Design the tread that a user stands on, in sports shoes or barefoot. It sits on an arm of 50 × 25 mm steel tube with 2 mm walls, hinged at the toe end. Measure y from the hinge and heights from the arm's top. The tube runs to y = 308 and may be drilled. Its underside is occupied from 210 to 260 and from 278 to 308. Keep everything ahead of y = 50 free for a counter. The heel must stay short of 327, where the machine's rear feet end. The frame is 57 mm inward of the arm's centreline, and the feet reach 61 mm outward. The foot must not slide forward off the tread at a slope of 36°. Load: 1,000 N from one shoe, off centre too. One design fits both arms; 100,000 a year.

A shoe is wider than the arm, so the tread overhangs the tube by 25 mm on each side and must not rock. I mould it in polypropylene, about 100 mm wide and 261 mm long, from y = 53 to 314.

The deck is 3 mm thick on cross ribs every 14 mm, which rest on the tube. Outer stringers and gussets reach 15 mm down beside the tube with 0.2 mm of play, and so pass an off-centre load into its sides. Two bosses go through the top wall and stand on the bottom wall, where screws from below hold them. They are at y = 128 and 268, so the screw heads miss the occupied stretches.

A hollow toe wall rises 16.5 mm above the deck and stops the shoe on the slope. Curved grooves and 46 low studs give grip. All ribs have draft, so the mould opens straight.

CAD program (FreeCAD, mm):

```python
"""Pedal."""

import math

import FreeCAD as App
import Part
from FreeCAD import Vector

TUBE_H = 25
TUBE_WALL = 2
DRAFT = 1
SIDES = (-1, 1)
PEDAL_W, PEDAL_H, PEDAL_WALL, HEEL_Y, HEEL_R, TOE_Y = 100, 8, 3, 314, 22, 103
TOE = [(0, 103, 50.4, 50), (8, 102, 50, 47), (16, 99, 48.5, 37), (22, 96, 45, 22), (24.5, 95, 41, 11)]  # z, centre, half axes
SCOOP_Y, SCOOP_R = 86.5, 88
TREAD_Y, TREAD_FIRST, TREAD_PITCH, TREAD_HALF, TREAD_SAG = 194.5, 30, 8.3, 42.5, 21
GROOVES_REAR, GROOVES_FRONT, GROOVE_W, GROOVE_DEPTH = 11, 10, 3.5, 1
STUDS = [(0, 6, 8.5), (8, 6, 8.3), (16, 5, 9.5), (23, 4, 10), (29.5, 3, 10.5), (35.5, 2, 10)]  # x, count, pitch
STUD_R, STUD_H = 3.4, 1.8
PEDAL_SCREWS, PEDAL_BOSS, SADDLE_H = (128, 268), 10, 15
RIBS, RIB_Y, RIB_PITCH, RIB_T, STRINGER_PITCH = 15, 198, 14, 2, 26.2
RIB_DRAFT = 0.6


def deck_outline(half, heel, r, front, z):
    """Outline of the deck at height z, with round corners at the heel"""
    s = r * math.sqrt(0.5)
    a, b = Vector(-half, front, z), Vector(half, front, z)
    c, d = Vector(half, heel - r, z), Vector(half - r, heel, z)
    e, f = Vector(-half + r, heel, z), Vector(-half, heel - r, z)
    curves = [
        Part.LineSegment(a, b),
        Part.LineSegment(b, c),
        Part.Arc(c, Vector(half - r + s, heel - r + s, z), d),
        Part.LineSegment(d, e),
        Part.Arc(e, Vector(-half + r - s, heel - r + s, z), f),
        Part.LineSegment(f, a),
    ]
    return Part.Wire([curve.toShape() for curve in curves])


def pedal_body(inset=0):
    """The pedal's deck and toe wall as one solid, made smaller by inset."""
    half, heel, toe_h = PEDAL_W / 2 - inset, HEEL_Y - inset, TOE[-1][0]
    r = HEEL_R - inset
    deck_h = PEDAL_H - inset
    d = deck_h * math.tan(math.radians(2 * DRAFT))
    deck = Part.makeLoft(
        [
            deck_outline(half, heel, r, TOE_Y, 0),
            deck_outline(half - d, heel - d, r - d, TOE_Y + d, deck_h),
        ],
        True,
        True,
    )
    top = max(deck.Faces, key=lambda face: face.CenterOfMass.z)
    deck = deck.makeFillet(1.5, [e for e in top.Edges if e.CenterOfMass.y > TOE_Y + 1])

    sections = [
        Part.Wire(
            Part.Ellipse(
                Vector(0, y, z - inset * z / toe_h),
                a - inset,
                b - inset * (1 - (z / toe_h) ** 2),
            ).toShape()
        )
        for z, y, a, b in TOE
    ]
    # one half of the toe, mirrored, keeps the loft's seam out of the wall
    toe = Part.makeLoft(sections, True, False, False, 8)
    toe = toe.cut(Part.makeBox(PEDAL_W, HEEL_Y, 2 * toe_h, Vector(0, 0, -toe_h / 2)))
    toe = toe.fuse(toe.mirror(Vector(0, 0, 0), Vector(1, 0, 0)))
    scoop = Part.makeCone(
        SCOOP_R + inset, SCOOP_R + inset + 0.5, 20, Vector(0, SCOOP_Y + SCOOP_R, PEDAL_H - inset)
    )
    return toe.cut(scoop).fuse(deck).removeSplitter()


def rib_thickness(z):
    """Thickness of the drafted ribs at height z"""
    return RIB_T + 2 * z * math.tan(math.radians(RIB_DRAFT))


def drafted_bar(x, y, z, width, length, depth):
    """Bar centred on x, y that narrows from height z down by depth"""
    dx, dy = width / 2, length / 2
    d = depth * math.tan(math.radians(RIB_DRAFT))
    bar = Part.makeWedge(-dx, 0, -dy, -dy + d, -dx + d, dx, depth, dy, dy - d, dx - d)
    bar.rotate(Vector(0, 0, 0), Vector(1, 0, 0), -90)
    bar.translate(Vector(x, y, z))
    return bar


def cross_ribs(z, depth):
    """Cross ribs from height z down by depth"""
    return [
        drafted_bar(0, RIB_Y + (k - (RIBS - 1) / 2) * RIB_PITCH, z, PEDAL_W, rib_thickness(z), depth)
        for k in range(RIBS)
    ]


def stringers(xs, length, z, depth):
    """Stringers of the given length at each x, from height z down by depth"""
    return [drafted_bar(x, RIB_Y, z, rib_thickness(z), length, depth) for x in xs]


boss_l, inside = TUBE_H - TUBE_WALL, PEDAL_W / 2 - PEDAL_WALL
toe_top = TOE[-1][0]
cavity = (
    pedal_body(PEDAL_WALL)
    .cut(cross_ribs(toe_top, toe_top))
    .cut(stringers((-STRINGER_PITCH, 0, STRINGER_PITCH), HEEL_Y, toe_top, toe_top))
)

# the outer stringers and gussets straddle the arm
gusset_profile = Part.Face(
    Part.makePolygon(
        [
            Vector(-inside, 0, 0),
            Vector(-STRINGER_PITCH - RIB_T, 0, -SADDLE_H),
            Vector(STRINGER_PITCH + RIB_T, 0, -SADDLE_H),
            Vector(inside, 0, 0),
            Vector(-inside, 0, 0),
        ]
    )
).extrude(Vector(0, HEEL_Y, 0))
saddle = (
    Part.makeCompound(cross_ribs(0, SADDLE_H))
    .common(gusset_profile)
    .cut(
        Part.makeBox(
            2 * STRINGER_PITCH, 2 * HEEL_Y, HEEL_Y, Vector(-STRINGER_PITCH, -HEEL_Y, -HEEL_Y / 2)
        )
    )
    .fuse(stringers((-STRINGER_PITCH, STRINGER_PITCH), RIBS * RIB_PITCH, 0, SADDLE_H))
)

p = pedal_body().cut(cavity).fuse(saddle).removeSplitter()

# bosses reach through the arm
boss_h = boss_l + PEDAL_H - PEDAL_WALL
for y in PEDAL_SCREWS:
    base = Vector(0, y, -boss_l)
    p = p.fuse(Part.makeCone(PEDAL_BOSS / 2 - 0.25, PEDAL_BOSS / 2 + 0.05, boss_h, base))
    p = p.cut(Part.makeCone(2, 1.7, boss_h, base))

# tread grooves: arcs with round ends, joined by a straight groove on each side
arc_r = (TREAD_HALF**2 + TREAD_SAG**2) / (2 * TREAD_SAG)
sin_end, cos_end = TREAD_HALF / arc_r, (arc_r - TREAD_SAG) / arc_r
w = GROOVE_W / 2
straight = TREAD_FIRST - TREAD_SAG
grooves = [
    Part.makeBox(
        GROOVE_W,
        2 * straight,
        GROOVE_DEPTH,
        Vector(side * TREAD_HALF - w, TREAD_Y - straight, PEDAL_H - GROOVE_DEPTH),
    )
    for side in SIDES
]
for sense, count in ((1, GROOVES_REAR), (-1, GROOVES_FRONT)):
    for k in range(count):
        apex = TREAD_FIRST + k * TREAD_PITCH
        ends = apex - TREAD_SAG
        points = [
            Vector(x, TREAD_Y + sense * y, PEDAL_H)
            for x, y in (
                (-TREAD_HALF - w * sin_end, ends + w * cos_end),
                (0, apex + w),
                (TREAD_HALF + w * sin_end, ends + w * cos_end),
                (TREAD_HALF + w * cos_end, ends - w * sin_end),
                (TREAD_HALF - w * sin_end, ends - w * cos_end),
                (0, apex - w),
                (-TREAD_HALF + w * sin_end, ends - w * cos_end),
                (-TREAD_HALF - w * cos_end, ends - w * sin_end),
            )
        ]
        arcs = [
            Part.Arc(points[i], points[i + 1], points[(i + 2) % 8]).toShape() for i in (0, 2, 4, 6)
        ]
        grooves.append(Part.Face(Part.Wire(arcs)).extrude(Vector(0, 0, -GROOVE_DEPTH)))
p = p.cut(grooves[0].multiFuse(grooves[1:]).removeSplitter())

studs = {(side * x, TREAD_Y + (k - (n - 1) / 2) * pitch) for x, n, pitch in STUDS for k in range(n) for side in SIDES}
p = p.multiFuse(
    [
        Part.makeSphere(STUD_R, Vector(x, y, PEDAL_H + STUD_H - STUD_R), Vector(0, 0, 1), 0, 90, 360)
        for x, y in sorted(studs)
    ]
)

result = p.removeSplitter()
Part.show(result)
```
